- Pivot between arm and torso of a toy robot. A child poses the 18 g arm, and it must stay put.
- Datum: the pivot's axis, z = 0 on the arm's flat side, z into the arm, y up (mm).
- Torso: ABS halves that close round the axis, with 12.1 bores in the wall (about z −1 to −3.5), in a 2 thick plate at z −7.4, and in a plate from z −14 to −11.6.
- That last plate has a recess to radius 10.3 above the axis, with stops for 75° forward and 40° back.
- A rubber ring, 9.5 bore and 1.5 cord, runs in the middle plate.
- Arm: halves closing round a 10.1 square hole in a 2 thick wall; ribs at y 4.4 and −10.5 end at z 5.4.
- Load: 50 N at the hand, 45 from the axis, against a stop or pulled outward.
- 60,000 a year.

Both neighbours close round the peg, so it can have flanges and a paddle that no hole would pass. Acetal slides well on ABS and is the stronger of the two; moulding gives the whole shape at once.

Two flanges, 21 mm across, hold the peg on the inner plate with 0.15 mm of play each side. A 3 mm key between them meets the stops: 50 × 45 / 8 = 281 N on 3.95 × 2.4 mm, or 30 MPa.

In the arm, a 10 mm square carries the twist. Behind it a paddle, 18 mm wide and 3.2 mm thick, lies between wall and ribs. It reaches 13.5 mm down, because an outward pull levers there. The wall then presses with 50 × 49.4 / 17.9 = 138 N, which bends the paddle to about 38 MPa.

The ring's groove is 9.7 mm across, which squeezes the cord by 20%. A 5.6 mm core from the inner end keeps the round part from sinking.

CAD program (CadQuery, mm):

```python
"""Shoulder peg. Square in the arm's wall, with a paddle behind it, and round in the torso; two flanges hold it on the bearing plate, and a key between them meets the stops."""

import math
import cadquery as cq

DRAFT = 0.6  # degrees on ribs, bosses and cores
ARM_WALL = 2
PEG_D = 11.9
PEG_SQUARE = 10
PEG_FLANGE = 21
PEG_CORE = 5.6
PADDLE_W, PADDLE_T, PADDLE_UP, PADDLE_DOWN = 18, 3.2, 6, 13.5
PLATE_IN, PLATE_OUT = -14, -11.6  # the inner bearing plate of the torso; the wall is the outer bearing
KEY_W, KEY_R = 3, 10
RING_AT = -7.4
RING_CORD = 1.5
RING_GROOVE = 9.7


def tan(degrees):
    return math.tan(math.radians(degrees))


def down(x, y, z):
    """A level plane that looks down."""
    return cq.Plane(origin=(x, y, z), xDir=(1, 0, 0), normal=(0, 0, -1))


def pillar(tip, long, d):
    """A boss, or the pin that cores one: d at its tip, thickening along the tip's plane's z."""
    return cq.Solid.makeCone(d / 2, d / 2 + long * tan(DRAFT), long, tip.origin, tip.zDir)


def peg_core(long=21):
    return pillar(down(0, 0, ARM_WALL), long, PEG_CORE)


r, flange, thick, groove = PEG_D / 2, PEG_FLANGE / 2, 1.8, RING_CORD * 2 / 3
inside, outside = PLATE_IN - 0.15, PLATE_OUT + 0.15

peg = (
    cq.Workplane("XZ")
    .polyline([
        (0, inside - thick), (flange - 0.4, inside - thick + 0.15), (flange, inside - thick + 0.5), (flange, inside - 0.1),
        (r, inside), (r, outside), (flange, outside + 0.1), (flange, outside + thick - 0.5), (r, outside + thick),
        (r, RING_AT - groove), (RING_GROOVE / 2, RING_AT - groove), (RING_GROOVE / 2, RING_AT + groove), (r, RING_AT + groove),
        (r, 0), (0, 0),
    ])
    .close()
    .revolve(360, (0, 0, 0), (0, 1, 0))
)
square = cq.Workplane("XY").rect(PEG_SQUARE, PEG_SQUARE).extrude(ARM_WALL + 0.2)
paddle = (
    cq.Workplane("YZ")
    .center((PADDLE_UP - PADDLE_DOWN) / 2, ARM_WALL + 0.1 + PADDLE_T / 2)
    .rect(PADDLE_UP + PADDLE_DOWN, PADDLE_T)
    .extrude(PADDLE_W / 2, both=True, taper=DRAFT)
    .faces("<X or >X")
    .edges()
    .chamfer(0.4)  # lead-in to the arm's ribs
)
key = (
    cq.Workplane("XY", origin=(0, 0, inside - 0.5))
    .center(0, KEY_R / 2)
    .rect(KEY_W, KEY_R)
    .extrude(outside - inside + 1)
)

result = peg.union(square).union(paddle).union(key).cut(cq.Workplane(obj=peg_core()))
```
